The free end of a cast aluminium robot arm turns in a thin bearing behind a seal. This part gives both something to run on.
- Datum: the end face of the arm's spigot. The spigot is 141.96 mm in diameter and 21.5 mm long, with a 122 mm hole for cables and six M4 threads on a 132 mm circle.
- Bearing: 150 × 176 × 13 mm, from the end face inward. It is fitted from the outer end. The arm turns while the load's direction stays, so the inner ring must not creep.
- Seal: 155 × 176 × 6 mm, between 13.5 and 19.5 mm from the end face.
- Load up to 3.6 kN. The arm swings through 226° at up to 200°/s.
- Swarf and coolant outside, and no regrinding in the arm's life.
- 400 wanted each year.

Aluminium would wear under the seal's lip, so I put a steel ring over the spigot. It is C45, turned from tube, with the seal's track induction hardened and the track, bearing seat and bore ground.

The bearing seat is 150.03 mm, a press fit of 0.03 mm that stops the inner ring from creeping. The seal's track, at 155 mm, is larger, and the 2.5 mm step between them is the shoulder against which the ring is pressed.

The bearing comes from the outer end, so the flange can't stand outward. It turns inward over the spigot's face instead, 3 mm thick and open to 124 mm, clear of the cable hole. Six M4 screws pass through it. The sleeve slips over the spigot with 0.04 mm of play, through which coolant could creep past the seal, so the flange is bedded on the spigot's face in flange sealant.

Below the flange the sleeve is 21 mm long, 0.5 mm shorter than the spigot, so the flange seats before the inner end touches the arm. The 1.5 mm chamfer at that end is too low and steep to lead the lip on by itself: a seal of this size wants 3.5 mm at 15 to 30°, which would run in under the lip. So the seal is slid on over a fitting cone held in the sleeve's bore.

The part in CadQuery (millimetres):

```python
"""Shoulder sleeve. It carries the shoulder bearing's inner ring, pressed against a shoulder, and the hardened, ground track of the seal."""

import cadquery as cq

CLEAR = {3: 3.4, 4: 4.5, 5: 5.5, 6: 6.6, 8: 9, 12: 14}
BEARING_BORE, BEARING_WIDTH = 150, 13
SEAL_BORE = 155
SPIGOT_D = 142
JOURNAL_L, JOURNAL_GRIP = 21, 0.03  # the steel sleeve on the spigot
FLANGE_D, FLANGE_T = 124, 3
RING_PCD, RING_COUNT, RING_M = 132, 6, 4  # a circle of screws

JOURNAL_D = BEARING_BORE + JOURNAL_GRIP

spigot_r = SPIGOT_D / 2
seal_r = SEAL_BORE / 2
journal_r = JOURNAL_D / 2
flange_r = FLANGE_D / 2

# (radius, height), with the corners broken
JOURNAL_PROFILE = [
    (spigot_r, -JOURNAL_L + 1),
    (spigot_r + 1, -JOURNAL_L),
    (seal_r - 1.5, -JOURNAL_L),
    (seal_r, -JOURNAL_L + 1.5),
    (seal_r, -BEARING_WIDTH - 0.3),
    (seal_r - 0.3, -BEARING_WIDTH),
    (journal_r, -BEARING_WIDTH),
    (journal_r, FLANGE_T - 1),
    (journal_r - 1, FLANGE_T),
    (flange_r + 1, FLANGE_T),
    (flange_r, FLANGE_T - 1),
    (flange_r, 0.3),
    (flange_r + 0.3, 0),
    (spigot_r, 0),
]

sleeve = cq.Workplane("XZ").polyline(JOURNAL_PROFILE).close().revolve(360, (0, 0, 0), (0, 1, 0))

# sleeve screws
screws = (
    cq.Workplane("XY")
    .polarArray(RING_PCD / 2, 0, 360, RING_COUNT)
    .circle(CLEAR[RING_M] / 2)
    .extrude(FLANGE_T)
)

result = sleeve.cut(screws)
```
